Slowest intermediate shaft in the wrist of a heavy robot. It drives the wheel that tilts the tool.

- Measured from the wrist's joint face (z = 0), two NJ 205 bearings, 25 × 52 × 15, sit at z = −15 to 0 and 62 to 77.
- The tilt wheel has 48 teeth, module 4, 25° flanks and shift −0.15. It lies at z = 2 to 40, 124 mm away.
- The input wheel has a 40.00 mm bore and a keyway for an 8 × 7 × 14 key, and lies at z = 42 to 60. It pushes from the side opposite the tilt wheel, with up to 6.9 kN of tangential force.
- Shaft torque: 330 N m lasting, 525 peak, both ways, at 69 rpm.
- Oil bath; the shaft warms more than its case.
- Hobbed teeth can't be ground after hardening; the mesh may have 0.18 mm of backlash.
- Yearly need: 600.

At 124 mm and module 4 the pinion gets 14 teeth, shifted by +0.15 and 65.2 mm across. It fills z = 1 to 42, so it covers the whole tilt wheel and ends as a shoulder for the input wheel.

That wheel is put on from above, over a seat of 40.07 mm. The 0.07 of interference should carry about three times the lasting torque. It must do so alone: the key has only 6 mm of straight flank, 2.8 mm high in the wheel, and yields at about 130 N m.

The pinion's core is thick, but its flanks come nearest to their limit: about 1120 MPa at the lasting torque, 1370 with a load factor of 1.5, and they endure 1500.

Of the shaft, the 40 mm seat bears most, where it meets the pinion. At the peak it takes 277 N m of bending and the full 525 N m of torque: 44 and 42 MPa, or 84 combined. Keyway and fit may raise that two to three times; the steel endures about 400.

The 25 mm journal bears less. At the peak the lower bearing takes about 14 kN, 7.5 mm from the shoulder. That is 107 N m, or 70 MPa in bending.

Pinion and shaft are one piece of 16MnCr5: turned, hobbed, case-hardened, then ground on journals and seat. The teeth are 0.09 mm thinner for the distortion of hardening. A gap of 0.3 mm at the upper shoulder lets the shaft grow.

CAD program (build123d, mm):

```python
"""Pinion shaft 5B."""

import math
from typing import NamedTuple
from build123d import *

WAYS = {"+X": ((0, 1, 0), (1, 0, 0)), "-X": ((0, -1, 0), (-1, 0, 0)), "+Y": ((1, 0, 0), (0, 1, 0)),
        "-Y": ((1, 0, 0), (0, -1, 0)), "+Z": ((1, 0, 0), (0, 0, 1)), "-Z": ((1, 0, 0), (0, 0, -1))}


def facing(way, x=0, y=0, z=0):
    """The plane through a point that looks along an axis."""
    return Plane((x, y, z), *WAYS[way])


def polar(r, angle):
    return r * math.cos(math.radians(angle)), r * math.sin(math.radians(angle))


class Gear(NamedTuple):
    """Spur teeth from z0 to z1, measured from the joint face of their gear case."""
    module: float
    teeth: int
    shift: float
    z0: int
    z1: int

    @property
    def tip(self):
        return self.module * (self.teeth / 2 + 1 + self.shift)

    @property
    def thinned(self):
        return BACKLASH[self.module] / 2

    def centres(self, mate):
        return self.module * (self.teeth + mate.teeth) / 2


LIGHT_PRESS = 0.01
END_PLAY = 0.3  # of bearings that float
BACKLASH = {1.5: 0.16, 2.5: 0.16, 4: 0.18}  # in a mesh of that module; half comes off each gear
PRESSURE_ANGLE, SHIFT = 25, 0.15
WHEEL_4A = Gear(1.5, 122, -SHIFT, 5, 25)
PINION_4 = Gear(2.5, 14, SHIFT, 25, 65)
WHEEL_5A, PINION_5A = Gear(1.5, 82, -SHIFT, 12, 30), Gear(2.5, 17, SHIFT, 30, 61)
WHEEL_5B = Gear(2.5, 61, -SHIFT, 42, 60)
PINION_5B = Gear(4, 14, SHIFT, 1, 42)
SPAN_4, SPAN_5 = 68, 62  # between the outer rings of a shaft's bearings
WHEEL_FITS = {"4": (30, 0.05), "5A": (30, 0.05), "5B": (40, 0.07)}  # bore, interference: each shrink fit holds three times its torque without the key
SHAFT_BEARING = (25, 52, 15)  # NJ 205 C3: seat and journal take 0.016 of its 0.035 to 0.06 of clearance


def turned(profile, on=Plane.XY):
    """The profile (radius, height) revolved about the plane's normal."""
    with BuildPart() as part:
        with BuildSketch(Plane(on.origin, on.x_dir, -on.y_dir)):
            Polygon(*dict.fromkeys(profile), align=None)
        revolve(axis=Axis(on.origin, on.z_dir))
    return part.part


def ring(bore, d, z0, z1, on=Plane.XY):
    return turned([(bore / 2, z0), (d / 2, z0), (d / 2, z1), (bore / 2, z1)], on)


def teeth(gear):
    """Involute teeth; one points along +x."""
    pitch_r, pressure = gear.module * gear.teeth / 2, math.radians(PRESSURE_ANGLE)
    base_r, root = pitch_r * math.cos(pressure), gear.tip - 2.25 * gear.module
    thick = gear.module * (math.pi / 2 + 2 * gear.shift * math.tan(pressure)) - gear.thinned

    def half(r):
        roll = math.acos(min(base_r / r, 1))
        return math.degrees(thick / 2 / pitch_r + math.tan(pressure) - pressure - math.tan(roll) + roll)

    foot, step, edges = max(root, base_r), 360 / gear.teeth, []
    heel = half(foot) + step / 30 * (foot > root)  # what the hob's round tip leaves on a pinion
    for k in range(gear.teeth):
        for side in (-1, 1):
            edges.append(Edge.make_three_point_arc(*(polar(r, k * step + side * half(r)) for r in (foot, 0.6 * foot + 0.4 * gear.tip, gear.tip))))
            if foot > root:
                edges.append(Edge.make_line(polar(root, k * step + side * heel), polar(foot, k * step + side * half(foot))))
        edges.append(Edge.make_three_point_arc(*(polar(gear.tip, k * step + side * half(gear.tip)) for side in (-1, 0, 1))))
        edges.append(Edge.make_line(polar(root, k * step + heel), polar(root, (k + 1) * step - heel)))
    return Solid.extrude(Pos(0, 0, gear.z0) * Face(Wire(edges)), (0, 0, gear.z1 - gear.z0))


def key_seat(r, width, height, length, z):
    """The slot for a round-ended key on the +x side of a shaft."""
    with BuildPart() as part:
        with BuildSketch(facing("+X", r - 0.6 * height, 0, z)):
            SlotOverall(length, width, rotation=90)
        extrude(amount=height)
    return part.part


SHAFT_KEY = (8, 7, 14)  # DIN 6885: wide, high, long


def toothed(profile, gear):
    """A turned blank with teeth cut in its rim."""
    with BuildPart() as part:
        add(turned(profile))
        with BuildPart(mode=Mode.SUBTRACT):
            add(ring(0, 2 * gear.tip + 4, gear.z0, gear.z1))
            add(teeth(gear), mode=Mode.SUBTRACT)
    return part.part


SHAFTS = {"4": (PINION_4, WHEEL_4A, SPAN_4), "5A": (PINION_5A, WHEEL_5A, SPAN_5), "5B": (PINION_5B, WHEEL_5B, SPAN_5)}


def pinion_shaft_profile(name):
    """A journal at each end; the wheel's seat on one side of the pinion."""
    pinion, wheel, span = SHAFTS[name]
    journal, width, seat, shoulder = (SHAFT_BEARING[0] + LIGHT_PRESS) / 2, SHAFT_BEARING[2], sum(WHEEL_FITS[name]) / 2, span - END_PLAY
    if wheel.z0 < pinion.z0:
        below, above = [(seat, 0), (seat, pinion.z0)], [(15, pinion.z1)]
    else:
        below, above = [(15, 0), (15, pinion.z0)], [(seat, pinion.z1), (seat, wheel.z1), (15, wheel.z1)]
    return [(0, 1 - width), (journal - 1, 1 - width), (journal, 2 - width), (journal, 0), *below, (pinion.tip, pinion.z0), (pinion.tip, pinion.z1), *above,
            (15, shoulder), (journal, shoulder), (journal, span + width - 2), (journal - 1, span + width - 1), (0, span + width - 1)]


def key_middle(name):
    return (SHAFTS[name][1].z0 + SHAFTS[name][1].z1) / 2


name = "5B"

with BuildPart() as part:
    add(toothed(pinion_shaft_profile(name), SHAFTS[name][0]))
    add(key_seat(WHEEL_FITS[name][0] / 2, *SHAFT_KEY, key_middle(name)), mode=Mode.SUBTRACT)

result = part.part
```
